- Grips a trocar, the tube through which a scope enters the patient, and fixes it to a guide block.
- Datum: the trocar's axis.
- Trocar: groove 34 mm in diameter and 13.2 mm wide. It is pushed in sideways by hand, toward the guide, and comes back out the same way without tools.
- Guide block: its front is 25 mm from the axis. A slot 16.04 mm wide, with a round end centred 40 mm from the axis, receives the clip. An M4 clamping lever goes through the clip at that centre into the slot's floor.
- The slot's floor is level with the lower side of the groove. A moving part passes 19 mm above the floor.
- Load: up to 60 N along the trocar.
- Disinfected between uses.
- 30 a year.

The clip must spring open, survive disinfectant and not scratch the trocar. Acetal does all three with alcohol or quaternary ammonium; chlorine and peracetic acid attack it, so the instructions for use must rule them out. At 30 a year I mill it from a block in two set-ups.

It is 13 mm thick, so it fills the trocar's groove with 0.2 mm of play and takes the axial load on the groove's sides.

A ring of 46 mm outside and 34.1 mm inside holds the trocar. Its mouth narrows to 32.8 mm, so each jaw springs 0.6 mm as the 34 mm groove passes; beyond that the mouth flares to guide it in. The jaws are about 6 mm thick.

The tongue is 15.9 mm wide, which gives 0.14 mm of play in the slot, with a round end and a 4.5 mm hole for the lever. If the trocar pulls it off the slot's floor, 60 N × 40 mm bends it at the lever's hole to 2,400 / 321 = 7.5 MPa. Radii of 3.5 mm join tongue and ring.

The part in FreeCAD (millimetres):

```python
"""Trocar clip. The trocar's axis is at x = 232, y = 0. z points down, toward the patient; the slot's floor is at z = 112."""

import FreeCAD as App
import Part
from FreeCAD import Vector

CLEARANCE = {2.5: 2.9, 3: 3.4, 4: 4.5, 5: 5.5, 6: 6.6, 8: 9, 10: 11, 12: 13.5}
SCOPE_X = 232
GUIDE = dict(x=(182, 207), clip_z=(99, 112), clip=46, tongue=16, tongue_play=0.1, lever_x=192)
TROCAR = dict(groove=34)


def make_trocar_clip():
    """Its jaws spring 0.6 each over the trocar's groove."""
    g = GUIDE
    z = g["clip_z"][0]
    height = g["clip_z"][1] - g["clip_z"][0]
    width = g["tongue"] - g["tongue_play"]
    lever = Vector(g["lever_x"], 0, z)
    scope = Vector(SCOPE_X, 0, z)

    tongue_end = Part.makeCylinder(width / 2, height, lever)
    tongue = Part.makeBox(24, width, height, lever - Vector(0, width / 2, 0))
    ring = Part.makeCylinder(g["clip"] / 2, height, scope)
    clip = ring.multiFuse([tongue, tongue_end]).removeSplitter()

    corners = [e for e in clip.Edges
               if isinstance(e.Curve, Part.Line) and g["x"][1] < e.CenterOfMass.x < SCOPE_X]
    clip = clip.makeFillet(3.5, corners)

    groove = Part.makeCylinder(TROCAR["groove"] / 2 + 0.05, height, scope)
    jaw = TROCAR["groove"] / 2 - 0.6
    points = [(0, jaw), (0, -jaw), (8, -jaw), (30, -21), (30, 21), (8, jaw), (0, jaw)]
    outline = Part.makePolygon([scope + Vector(x, y, 0) for x, y in points])
    mouth = Part.Face(outline).extrude(Vector(0, 0, height))
    hole = Part.makeCylinder(CLEARANCE[4] / 2, height, lever)
    return clip.cut(groove).cut(mouth).cut(hole).removeSplitter()


result = make_trocar_clip()
Part.show(result)
```
